A radar reflector in a white plastic tube stands beside a boat's mast, fixed only at its foot. It whips in a seaway, and we need a link that steadies its top.

The mast is a 25 mm aluminium tube. The reflector's tube is 40 mm in diameter and stands parallel, 115 mm behind it, centre to centre. Heights are from the top of an aerial bracket on the mast. The tube ends at 18, and a light of at most 40 mm diameter stands on it, already fitted. The link must go between those levels and slip on from above. The mast's top is still bare then; a wind sensor on a 40 mm adapter is glued on it afterwards. Reflector and light weigh 0.55 kg; allow 4 g, or 22 N, in any horizontal direction. It must not screen the radar signal. Full sun and salt. Ten a year.

The link is a flat plate with two rings, routed from 6 mm ASA sheet. It must not be laser-cut, as ASA then gives off hydrogen cyanide and its edges melt. A plastic doesn't screen the reflector as a metal band would, and ASA stands sunlight.

The holes are 25.3 and 40.3 mm, 115 mm apart. The larger one passes over the light, so nothing has to come off, and both leave a thin gap for an elastic glue. The glue holds the plate at its height without clamps or holes in either tube.

Each ring is about 5 mm wide, and a web 16 mm wide joins them. If the reflector swings sideways, the web acts as a lever from the mast's ring: 22 N x 97.5 mm / 256 mm³ = 8 MPa. At 6 mm thick, the plate fits easily in the 18 mm between bracket and light.

The model, in OpenSCAD:

```openscad
// Reflector tie, drawn from the mast's axis with y aft. Its underside, on z = 0, lies 6 above the bracket's top.

$fn = 96;

MAST_D = 25;
ARM_REACH = 115;
TUBE_D = 40;
TIE_T = 6;

eps = 0.01;

// Round holes through the tie.
module cut_outs(points, d) {
    for (p = points)
        translate([p[0], p[1], -eps])
            cylinder(d = d, h = TIE_T + 2 * eps);
}

difference() {
    linear_extrude(TIE_T) {
        for (p = [[0, MAST_D], [ARM_REACH, TUBE_D]])
            translate([0, p[0]])
                circle(p[1] / 2 + 5);
        translate([-8, 0])
            square([16, ARM_REACH]);
    }
    cut_outs([[0, 0]], MAST_D + 0.3);
    cut_outs([[0, ARM_REACH]], TUBE_D + 0.3);
}
```
